The fine-focus shaft of a microscope drives the first wheel of a reduction train.

Requirements, with z = 0 at the end face of a loose gear that turns on the same shaft:

- Shaft: 2.5 mm, ground, stainless. The part must turn with it in both directions, without slip.
- Wheel: steel, 41 teeth, module 0.4, pressure angle 20°, profile shift -0.3. It lies at z 0.4 to 2.4 on an axis 10.8 mm away.
- The wheel makes 13 turns for 41 of the shaft.
- A bearing bush begins at z = 9.9.
- It must not rub on the loose gear.
- Torque: up to 10 N mm, turned by hand, lightly greased.
- Number: 20,000 a year.

The ratio asks for 13 teeth, and 0.4 x (13 + 41)/2 gives the 10.8 mm between the axes. With a 20° hob, 13 teeth are undercut unless the profile is shifted by at least (17 - 13)/17 = 0.24. A shift of +0.3 avoids that and cancels the wheel's -0.3, so the distance stays right. The tip diameter becomes 6.24 mm and the root 4.44 mm.

The part is 4 mm long, from z = 0.2 to 4.2. It clears the loose gear by 0.2 mm and covers the wheel's whole face. The extra length serves the press fit: the bore is reamed to 2.48 mm for the 2.5 mm shaft, with 1 mm of metal left under the teeth.

At 10 N mm the teeth carry 10/2.6 = 4 N. Free-cutting brass is strong enough, turns and hobs cleanly, and runs well against steel.

CAD program (CadQuery, mm):

```python
"""Fine pinion, toothed over its whole length and bored through. The brief's z = 0 lies at z = 39.1 here."""

from math import acos, cos, degrees, pi, radians, sin, tan
import cadquery as cq

BACKLASH = 0.05
SMALL = (0.4, 13, 0.3)  # module, teeth, shift
start, end = 39.3, 43.3
inner = 2.48


def polar(r, angle):
    return r * cos(radians(angle)), r * sin(radians(angle))


def toothed(gear, start, end):
    """An involute spur gear of 20 degrees, with a tooth on +x."""
    m, n, shift = gear
    involute = lambda a: tan(a) - a
    base, root, tip = m * n / 2 * cos(radians(20)), m * (n / 2 + shift - 1.25), m * (n / 2 + shift + 1)
    at_base = (pi / 2 + 2 * shift * tan(radians(20)) - BACKLASH / m) / n + involute(radians(20))
    low = max(base, root)
    flank = [(r, degrees(at_base - involute(acos(base / r)))) for r in (low, (low + tip) / 2, tip)]
    (_, a_low), (middle, a_middle), (_, a_tip) = flank

    tooth = cq.Workplane("XY", origin=(0, 0, start)).moveTo(*polar(root, -a_low))
    for k in range(n):
        a = 360 * k / n
        if root < low:
            tooth = tooth.lineTo(*polar(low, a - a_low))
        tooth = (
            tooth.threePointArc(polar(middle, a - a_middle), polar(tip, a - a_tip))
            .lineTo(*polar(tip, a + a_tip))
            .threePointArc(polar(middle, a + a_middle), polar(low, a + a_low))
        )
        if root < low:
            tooth = tooth.lineTo(*polar(root, a + a_low))
        if k < n - 1:
            tooth = tooth.lineTo(*polar(root, a + 360 / n - a_low))
    return tooth.close().extrude(end - start)


result = (
    toothed(SMALL, start, end)
    .faces(">Z")
    .workplane(origin=(0, 0, end))
    .hole(inner)
)
```
